A belt drive moves a robot's carriage forward and back. This part holds its reducer, with the motor behind it, to the end plate of the frame.

Datum: the shaft's axis, at the reducer's mounting face.

- Reducer: 62 mm square, 50 mm pilot, four M5 threads on 50 x 50 mm.
- Pulley, fixed on the shaft before the reducer is mounted: flanges 43 mm across, the nearer one 13.5 mm in front of the face. Its 30 mm hub points back, to 5 mm from the face.
- End plate: inner face 54 mm behind the axis, parallel to the shaft, with two 6.6 mm holes 22 mm above and below the axis, 6 mm in front of the reducer's face.
- A deck lies 35 mm above the axis.
- The belt pulls away from the end plate with up to 1.5 kN, 29 mm in front of the face.
- 300 a year.

With the pulley already on the shaft, the hole has to let it through. The reducer's 50 mm pilot bore, carried right through the plate, passes the 43 mm flanges, and the hub then turns inside it.

The pulley also limits the thickness: 12 mm leaves 1.5 mm to its flange. The plate is 68 mm high, which covers the reducer and stays 1 mm under the deck. I mill it from 6061-T6 and bore the pilot to 50.02 mm. The M5 heads lie about 10 mm outside the pulley's flanges, and are sunk 5.5 mm so that nothing stands out beside the belt.

Two M6 threads, 15 mm deep in the rear edge, take the end plate's screws. This is the weak direction. The belt acts 23 mm from their line, 35 N m, while two M6 preloaded to about 9 kN each keep a 12 mm edge closed up to about 33 N m. At peak pull the edge just begins to lift; the screws themselves have strength to spare.

The part in FreeCAD (millimetres):

```python
"""Kick motor plate. The reducer bears on x = 0, about the origin."""

import math
import FreeCAD as App
import Part
from FreeCAD import Vector


def grid(width, height, u=0, v=0):
    """The four corners of a hole pattern about (u, v)."""
    return [(u + a * width / 2, v + b * height / 2) for a in (-1, 1) for b in (-1, 1)]


PITCH = {3: 0.5, 4: 0.7, 5: 0.8, 6: 1, 8: 1.25, 10: 1.5, 12: 1.75, 16: 2, 20: 2.5}
CLEARANCE = {3: 3.4, 4: 4.5, 5: 5.5, 6: 6.6, 8: 9, 10: 11, 16: 18, 20: 22}
COUNTERBORE = {4: 8, 5: 10, 6: 11, 8: 15, 20: 33}
SLIP = 0.02
FRAMES = {  # servo motor and planetary reducer, by the motor's flange
    80: dict(pilot=70, circle=90, shaft=19, screw=5, square=90, out_pilot=60, out_pitch=70, out_screw=6, out_shaft=20, out_length=40, key=6, length=105, radial=3200),
    60: dict(pilot=50, circle=70, shaft=14, screw=4, square=62, out_pilot=50, out_pitch=50, out_screw=5, out_shaft=16, out_length=37, key=5, length=80, radial=2400),
}
LEAD_IN = 0.5
TAIL_Y = 372
KICK_PULLEY_Y = 318
KICK_PLATE_T = 12
KICK_PLATE_H = 68
KICK_PLATE_SCREWS = (-22, 22)


def point(axis, at, u, v):
    """u and v are the other two coordinates, in the order x, y, z."""
    return Vector(*{"X": (at, u, v), "Y": (u, at, v), "Z": (u, v, at)}[axis])


def holes(axis, d, start, end, points=((0, 0),)):
    way = point(axis, end - start, 0, 0)
    return [Part.makeCylinder(d / 2, abs(end - start), point(axis, start, *p), way) for p in points]


def blind_threads(axis, m, mouth, end, points=((0, 0),)):
    """Tapped from the mouth to the end, and drilled three pitches further."""
    return (holes(axis, m, mouth, end, points)
            + holes(axis, m - PITCH[m], end, end + math.copysign(3 * PITCH[m], end - mouth), points))


def counterbores(axis, m, mouth, end, points):
    return (holes(axis, CLEARANCE[m], mouth, end, points)
            + holes(axis, COUNTERBORE[m], mouth, mouth + math.copysign(m + 0.5, end - mouth), points))


def seats(axis, d, mouth, end, points=((0, 0),)):
    """Bored or reamed seats with a lead-in."""
    way = point(axis, end - mouth, 0, 0)
    return (holes(axis, d, mouth, end, points)
            + [Part.makeCone(d / 2 + LEAD_IN, d / 2, LEAD_IN, point(axis, mouth, *p), way) for p in points])


frame, back = FRAMES[60], TAIL_Y - KICK_PULLEY_Y
plate = Part.makeBox(KICK_PLATE_T, back + 38, KICK_PLATE_H, Vector(-KICK_PLATE_T, -38, -KICK_PLATE_H / 2))
corners = [e for e in plate.Edges
           if abs(e.CenterOfMass.y + 38) < 1e-4 and abs(e.Length - KICK_PLATE_T) < 1e-4]
plate = plate.makeFillet(6, corners)

cuts = seats("X", frame["out_pilot"] + SLIP, 0, -KICK_PLATE_T)
cuts += counterbores("X", 5, -KICK_PLATE_T, 0, grid(frame["out_pitch"], frame["out_pitch"]))
cuts += blind_threads("Y", 6, back, back - 15, [(-KICK_PLATE_T / 2, z) for z in KICK_PLATE_SCREWS])
for tool in cuts:
    plate = plate.cut(tool)

result = plate.removeSplitter()
Part.show(result)
```
